Please design the piece that limits how far the cover gasket of a sealed transformer is squeezed at the short ends of the tank. It lies on the flat steel rim, under the cover, and the cover bolts pass through it.

Take the line of the bolts as datum. There are five M10 bolts, 81.5 mm apart. The gasket is rubber, 5 mm thick when free, and must be squeezed by 20%, whatever the torque. Once squeezed, its edge lies 11.5 mm inside the bolt line. The rim's outer edge is 17 mm outside it, and the rim is 360 mm long. Similar stops on the long sides end 31 mm inside the bolt line; rain that gets under the cover must find a way out at the corners.

Each bolt is tightened to 40 N m, which is about 40 / (0.2 x 0.010) = 20 kN. The unit stands outdoors. Two go into each transformer, 800 a year.

The squeeze sets the thickness: 80% of 5 mm is 4 mm, a stock plate. Once the cover meets the bar, more torque only presses steel on steel. So this is a plain flat bar of S235, laser-cut with its five 11 mm holes.

It is 20 mm wide. That leaves 4.5 mm of steel on each side of a hole and 1.5 mm between the bar and the squeezed rubber; a bar over 23 mm wide, centred on the bolts, would touch it. Outside it 7 mm of rim stays free for a weld, away from the gasket.

If a bolt's whole 20 kN went through the 20 x 20 mm of bar round its hole, about 305 mm² net, it would press with 66 MPa, far below the yield of 235.

The bar is 346 mm long and ends 10 mm past the centres of the outer holes. Between its inner edge and the ends of the side stops 21 mm stays open at each corner, where rain runs out.

CAD program (build123d, mm):

```python
"""Stop end bar."""

from build123d import *

CLEAR = {4: 4.5, 6: 6.6, 10: 11, 12: 13.5}  # ISO 273 clearance holes
BOLT_X, BOLT_Y, BOLTS_ACROSS, BOLTS_ALONG = 163, 378, 5, 10
STOP_BAR_W, STOP_BAR_T = 20, 4  # the bolts pass through these, which set the gasket's squeeze at 20%; rain runs out at their corners
BOLTS = [(-BOLT_X + i * 2 * BOLT_X / (BOLTS_ACROSS - 1), -BOLT_Y + j * 2 * BOLT_Y / (BOLTS_ALONG - 1))
         for j in range(BOLTS_ALONG) for i in range(BOLTS_ACROSS) if i in (0, BOLTS_ACROSS - 1) or j in (0, BOLTS_ALONG - 1)]
STANDING = (Align.CENTER, Align.CENTER, Align.MIN)

with BuildPart() as bar:
    Box(2 * BOLT_X + STOP_BAR_W, STOP_BAR_W, STOP_BAR_T, align=STANDING)
    with Locations(*[(x, 0) for x, y in BOLTS if y == BOLT_Y]):
        Hole(CLEAR[10] / 2)

result = bar.part
```
